Three of these drive each gantry robot along its racks, so we need 15 a year. The pinion sits on a gearhead's shaft: 32 mm in diameter over the last 46 mm, then a 40 mm shoulder, with a key 10 mm wide and 32 mm long.

The rack is module 3, straight-toothed, 20°, 30 mm wide, hardened and ground. Its pitch line lies 45 mm from the shaft's axis. Counted from the shaft's end toward the gearhead, the rack covers −3.4 to 26.6 mm.

The drive pushes with 3.1 kN in normal work and 6.2 kN at its peak, both ways, at up to 0.5 m/s. Some racks lie open near the floor, where scale and grit fall on them. The pinion must not creep along the shaft, and a fitter must be able to pull it off.

With a module 3 rack 45 mm from the axis, the pinion has 30 teeth on a 90 mm pitch circle. The teeth are 30 mm wide and start at the shaft's end, so 26.6 mm of them meet the rack. At peak force the tooth root sees about 6,200 / (26.6 × 3 × 0.36) = 216 MPa.

That is modest for case-hardened 16MnCr5. The hard skin is there for the grit, and the tough core for reversals. The blank is turned and hobbed, and after hardening the bore is ground.

A hub of 56 mm diameter and 16 mm length brings the whole to 46 mm, exactly the shaft's seat, so the pinion stops against the shoulder. Over the keyway the hub still has 8.7 mm of wall.

An M6 set screw in the hub, clear of the teeth, keeps it from creeping. With the screw loosened, the pinion pulls off.

The part in build123d (millimetres):

```python
"""Travel pinion."""

import functools
import math
from collections import namedtuple
from build123d import *

BREAK = 0.5  # chamfer of turned edges
FINE_PITCH = {14: 1.5, 17: 1, 18: 1, 22: 1.5, 23: 1, 33: 1.5, 40: 1.5}
THREAD_PITCH = {3: 0.5, 4: 0.7, 5: 0.8, 6: 1, 8: 1.25, 10: 1.5, 12: 1.75, 16: 2, 20: 2.5, **FINE_PITCH}
TAP_DRILL = {3: 2.5, 4: 3.3, 5: 4.2, 6: 5, 8: 6.8, 10: 8.5, 12: 10.2, 14: 12.5, 16: 14, 18: 17, 20: 17.5, 33: 31.5}
Drilled = namedtuple("Drilled", "plane d depth tap thread sink ream pitch", defaults=(0, 0, 0, False, 0))  # the plane lies on the mouth and faces out; pitch: if not the usual one


def polar(radius, angle):
    return (radius * math.cos(math.radians(angle)), radius * math.sin(math.radians(angle)))


def facing(origin, normal, x=None):
    """A plane at origin that faces along normal, one of "+X" to "-Z"."""
    way = [0, 0, 0]
    way["XYZ".index(normal[1])] = 1 if normal[0] == "+" else -1
    return Plane(origin, x or ((0, 1, 0) if normal[1] == "X" else (1, 0, 0)), way)


def on(plane, x=0.0, y=0.0, z=0.0, turn=0.0):
    """The plane, shifted and turned in its own axes."""
    return Plane(plane.location * Pos(x, y, z) * Rot(0, 0, turn))


def tapped_through(plane, points, m, wall):
    return [Drilled(on(plane, *p), TAP_DRILL[m], wall + 3 * THREAD_PITCH[m], m, wall + 2.5 * THREAD_PITCH[m]) for p in points]


Key = namedtuple("Key", "w h length sunk")  # DIN 6885 A
MOTOR_KEY_10 = Key(10, 8, 32, 5)
GEARHEAD_SHAFT = (32, 78)
Gear = namedtuple("Gear", "module teeth width bore hub hub_length key recess", defaults=(None,))
BACKLASH, HUB_FILLET = 0.2, 1
PINION_SCREW = (6, 8)
SCREW_BACK = 8
TRAVEL_PINION = Gear(3, 30, 30, GEARHEAD_SHAFT[0], 56, 16, MOTOR_KEY_10)


def outline(points):
    """A face through the points; a third number rounds that corner."""
    with BuildSketch() as sketch:
        Polygon(*[p[:2] for p in points], align=None)
        for x, y, radius in [p for p in points if len(p) > 2]:
            fillet(sketch.vertices().sort_by_distance((x, y))[0], radius)
    return sketch.sketch


def turn(points, plane=Plane.XY, mode=Mode.ADD):
    """Revolves an outline of (radius, height) about the plane's normal."""
    return revolve(plane.location * Plane.XZ.location * outline(points), Axis(plane.origin, plane.z_dir), mode=mode)


def pad(plane, size, height, corner=0, mode=Mode.ADD):
    with BuildSketch(plane) as sketch:
        RectangleRounded(*size, corner) if corner else Rectangle(*size)
    extrude(sketch.sketch, height, plane.z_dir, mode=mode)


@functools.cache
def drill_body(d, depth, tap, thread, sink):
    """The room that a drill, its tap and its countersink leave."""
    r = (tap or d) / 2
    mouth = [(sink / 2, 0), (r, r - sink / 2)] if sink else [(r, 0)]
    core = [(r, -thread), (d / 2, -thread)] if tap else []
    with BuildPart() as body:
        turn([(0, 0), *mouth, *core, (d / 2, -depth), (0, -depth - 0.3 * d)])
    return body.part


def drill(holes):
    add([h.plane.location * drill_body(*h[1:6]) for h in holes], mode=Mode.SUBTRACT)


def top(z):
    return Plane.XY.offset(z)


def keyway_size(bore, key):
    """A hub's keyway: its width, and how far it reaches from the axis."""
    return key.w + 0.02, bore / 2 + key.h - key.sunk + 0.3


def key_room(bore, key, start, length, mode=Mode.ADD):
    width, reach = keyway_size(bore, key)
    pad(on(top(start), reach / 2), (reach, width), length, mode=mode)


def flank(module, teeth, depth=1.25):
    """Radii and half angles of an involute tooth, from root to tip, at 20 degrees."""
    pitch, angle = module * teeth / 2, math.radians(20)
    base, root, tip = pitch * math.cos(angle), pitch - depth * module, pitch + module
    involute = lambda a: math.tan(a) - a
    half = lambda r: math.degrees((math.pi * module - BACKLASH) / (4 * pitch) + involute(angle) - involute(math.acos(min(base / r, 1))))
    low = max(base, pitch - 0.9 * module)
    return [(root, half(low) + math.degrees(0.16 * module / root)), *[(r, half(r)) for r in (low, (low + tip) / 2, tip)]]


def gear_outside(gear):
    """A blank's outer line, from the teeth's face to the hub's end."""
    tip, hub, end = gear.module * (gear.teeth + 2) / 2, gear.hub / 2, gear.width + gear.hub_length
    return [(tip, 0), (tip, gear.width), (hub, gear.width, HUB_FILLET), (hub, end - BREAK), (hub - BREAK, end)]


def gear_inside(gear, stock=0.0):
    """Its bore, from the hub's end back to the teeth's face."""
    bore, end = gear.bore / 2, gear.width + gear.hub_length
    mouth, step = (gear.recess[0] / 2, [(bore - stock, gear.recess[1]), (gear.recess[0] / 2 - stock, gear.recess[1])]) if gear.recess else (bore, [])
    return [(bore + BREAK, end), (bore - stock, end - BREAK - stock), *step, (mouth - stock, BREAK + stock), (mouth + BREAK, 0)]


def hub_port(hub, z):
    """The mouth of a hub's set screw."""
    return facing((0, hub / 2, z), "+Y")


def gear_port(gear, back=SCREW_BACK):
    return hub_port(gear.hub, gear.width + gear.hub_length - back)


def pinion_holes(gear, back=SCREW_BACK):
    return tapped_through(gear_port(gear, back), [(0, 0)], PINION_SCREW[0], (gear.hub - gear.bore) / 2)


gear = TRAVEL_PINION
holes = pinion_holes(TRAVEL_PINION)

side, step, end = flank(gear.module, gear.teeth), 360 / gear.teeth, gear.width + gear.hub_length
near, far, (tip, land) = [polar(r, a) for r, a in side], [polar(r, step - a) for r, a in side], side[-1]
with BuildLine() as tooth:
    ThreePointArc(*near[:0:-1])
    Polyline(near[1], near[0], far[0], far[1])
    ThreePointArc(*far[1:])
    ThreePointArc(far[-1], polar(tip, step), polar(tip, step + land))
teeth = Face(Wire([edge.rotate(Axis.Z, k * step) for k in range(gear.teeth) for edge in tooth.edges()]))
with BuildPart() as bore:
    turn([(0, 0), (0, end), *gear_inside(gear)])
    if gear.key:
        key_room(gear.bore, gear.key, 0, end)
foot = gear.hub / 2 + 1.5 * HUB_FILLET
with BuildPart() as wheel:
    turn([(0, gear.width - 1), (foot, gear.width - 1), (foot, gear.width), *gear_outside(gear)[2:], (0, end)])
    extrude(teeth, gear.width, (0, 0, 1))
    add(bore.part, mode=Mode.SUBTRACT)
    if holes:
        drill(holes)

result = wheel.part
```
